- Shut a 230 V compartment on an exhibition vehicle so that it opens only with a tool.
- Axes: x forward from the rear axle, y left, z up from the floor.
- The housing behind it has a top flange with its underside at z = 384.5, reaching to x = 66. Screws come down through it at (36, ±130) and (52, ±50), all M4, with no access from beneath.
- The housing's side walls have inner faces at y = ±166.5 up to x = 72, closing to about ±136 at x = 228. Their top edges fall from z = 386 at x = 124 to 308 at x = 228.
- In front, a cross tube has its top at z = 210, from x = 230 to 310.
- Below the housing the compartment widens under a plastic deck, whose underside is at z = 265.5, out to the chassis sides at y = ±209. Its steel floor has its top at z = 225 and ends at x = 233. In front of x = 232 the deck is open between y = ±165.
- Inside: a power supply up to z = 266, x 60 to 176.
- A 10 mm lead, already connected, leaves forward at y = -100, z = 238. It must not chafe.
- The lid needs its own M4 earth connection.
- Load: a hand's push. 30 a year.

The lid has to close the top and the front in one piece and follow walls that narrow and fall. A single 1.5 mm aluminium sheet with two bends does that: a flat top under the flange, a slope from x = 122 down to 237, and a front wall that stands on the cross tube. Its plan tapers from 330 to 266 mm and stays 1 to 3.5 mm clear of the side walls. These end at x = 228, which leaves a slit of 8 mm at each front corner, too narrow for a finger.

The sheet is too thin to thread and can't be reached from below, so the four screw positions get clinch nuts.

The connected lead can't be threaded through a closed hole. An 11 mm slot runs up the front wall, so the lid, screwed up under the housing's flange beforehand, comes down with the housing over the 10 mm lead. The slot ends in a 20 mm hole, where a rubber grommet is pushed in along the lead afterwards. The grommet must be threaded on the lead before that is connected.

A 4.5 mm hole at (100, -80) takes the earth screw.

The lid alone doesn't shut the compartment below the deck. Its front wall ends at y = ±133 and the chassis sides stand at ±209, so on each side an opening 76 mm wide and about 40 mm high leads in to the power supply. A wider wall can't close it, because the lid comes down through the deck's opening, which ends at ±165. So the floor's designer is asked for a 2 mm steel plate on each side, welded upright on the floor and flush with its front edge at x = 233, from y = ±130 to ±204 and up to z = 260. That clears the bend at the top of the chassis side. The lid's wall overlaps each plate by 3 mm and passes 2.5 mm in front of it. The gaps left are at most 6 mm, too narrow for a finger. Until both plates are on, the compartment isn't shut and the mains must stay unplugged.

CAD program (OpenSCAD, mm):

```openscad
// Mains lid. It shuts the rear housing over the inlet and the supply's terminals, and stands on the cross tube.

$fn = 96;

FAR = 1500;
CLEARANCE_M4 = 4.5;  // ISO 273 medium
BEND_RADIUS = 1.25;  // inside, in thicknesses
CROSS_Z = 190;
CROSS_TUBE = [80, 40];
PANEL_HOLE = 20;
HOUSING_SHEET = 1.5;
LID_EARTH = [100, -80];
REAR_HOUSING_TOP = 386;
LID_TOP = REAR_HOUSING_TOP - HOUSING_SHEET;
LID_KNEE = [122, 155];  // x, half width
LID_FRONT = [237, 133, 298];  // x, half width, z
LID_NOTCH = 11;
LID_NOTCH_AT = [-100, 238];  // the 24 V lead slips up it into a hole, and a grommet is pushed in along the lead
CLINCH_NUT_M4 = 5.4;

REAR_SHELF_SCREWS = [for (y = [-130, 130]) [36, y]];
LID_SCREWS = [for (y = [-50, 50]) [52, y]];

knee = LID_KNEE[0];
wide = LID_KNEE[1];
front = LID_FRONT[0];
half = LID_FRONT[1];
eave = LID_FRONT[2];
foot = CROSS_Z + CROSS_TUBE[1] / 2;

slope_length = norm([front - knee, LID_TOP - eave]);
slope_angle = atan2(LID_TOP - eave, front - knee);
inner_radius = HOUSING_SHEET * BEND_RADIUS;
outer_radius = inner_radius + HOUSING_SHEET;
margin = 5;  // depth of the panel outlines behind the sheet's outer face
eps = 1;

// Corners are [x, y, radius].
top = symmetric([[8, -165, 4], [71, -165, 20], [knee - 8, -wide, 0], [knee, -wide, 0]]);
slope = symmetric([[0, wide, 0], [0.03 * slope_length, wide, 0],
                   [0.97 * slope_length, half, 0], [slope_length, half, 0]]);
wall = [[-half, eave, 0], [half, eave, 0], [half, foot, 2], [-half, foot, 2]];

// An outline and its mirror image in the second coordinate.
function symmetric(side) =
    concat(side, [for (k = [len(side) - 1 : -1 : 0]) [side[k][0], -side[k][1], side[k][2]]]);

function unit(v) = v / norm(v);
function xy(c) = [c[0], c[1]];

function arc(here, back, on, radius) =
    let (bisector = acos(back * on) / 2,
         centre = here + unit(back + on) * radius / sin(bisector),
         start = here + back * radius / tan(bisector) - centre,
         from = atan2(start[1], start[0]),
         sweep = (cross(back, on) < 0 ? 1 : -1) * (180 - 2 * bisector),
         steps = ceil($fn * abs(sweep) / 360))
    [for (i = [0 : steps]) centre + radius * [cos(from + sweep * i / steps), sin(from + sweep * i / steps)]];

function rounded(corners) =
    let (n = len(corners))
    [for (k = [0 : n - 1])
        let (here = xy(corners[k]),
             back = unit(xy(corners[(k + n - 1) % n]) - here),
             on = unit(xy(corners[(k + 1) % n]) - here),
             radius = corners[k][2])
        each (radius > 0 ? arc(here, back, on, radius) : [here])];

// The space behind the lid's outer faces, drawn in to the centres of the bends.
module core() {
    offset(delta = -outer_radius)
        polygon([[-20, LID_TOP], [knee, LID_TOP], [front, eave], [front, foot - 30], [-20, foot - 30]]);
}

module bent_sheet() {
    rotate([90, 0, 0])
        linear_extrude(height = 400, center = true)
            difference() {
                offset(r = outer_radius) core();
                offset(r = inner_radius) core();
            }
}

module panel(corners) {
    translate([0, 0, -margin])
        linear_extrude(height = margin + eps)
            polygon(rounded(corners));
}

module panels() {
    translate([0, 0, LID_TOP]) panel(top);
    translate([knee, 0, LID_TOP]) rotate([0, slope_angle, 0]) panel(slope);
    translate([front, 0, 0]) rotate([90, 0, 90]) panel(wall);
}

module holes(diameter, centres) {
    for (c = centres)
        translate([c[0], c[1], 0])
            cylinder(d = diameter, h = 2 * FAR, center = true);
}

difference() {
    intersection() {
        bent_sheet();
        panels();
    }
    translate([front - 3, 0, 0])
        rotate([90, 0, 90])
            linear_extrude(height = 6) {
                hull() {
                    translate([LID_NOTCH_AT[0], 0]) circle(d = LID_NOTCH);
                    translate(LID_NOTCH_AT) circle(d = LID_NOTCH);
                }
                translate(LID_NOTCH_AT) circle(d = PANEL_HOLE);
            }
    holes(CLINCH_NUT_M4, concat(REAR_SHELF_SCREWS, LID_SCREWS));
    holes(CLEARANCE_M4, [LID_EARTH]);
}
```
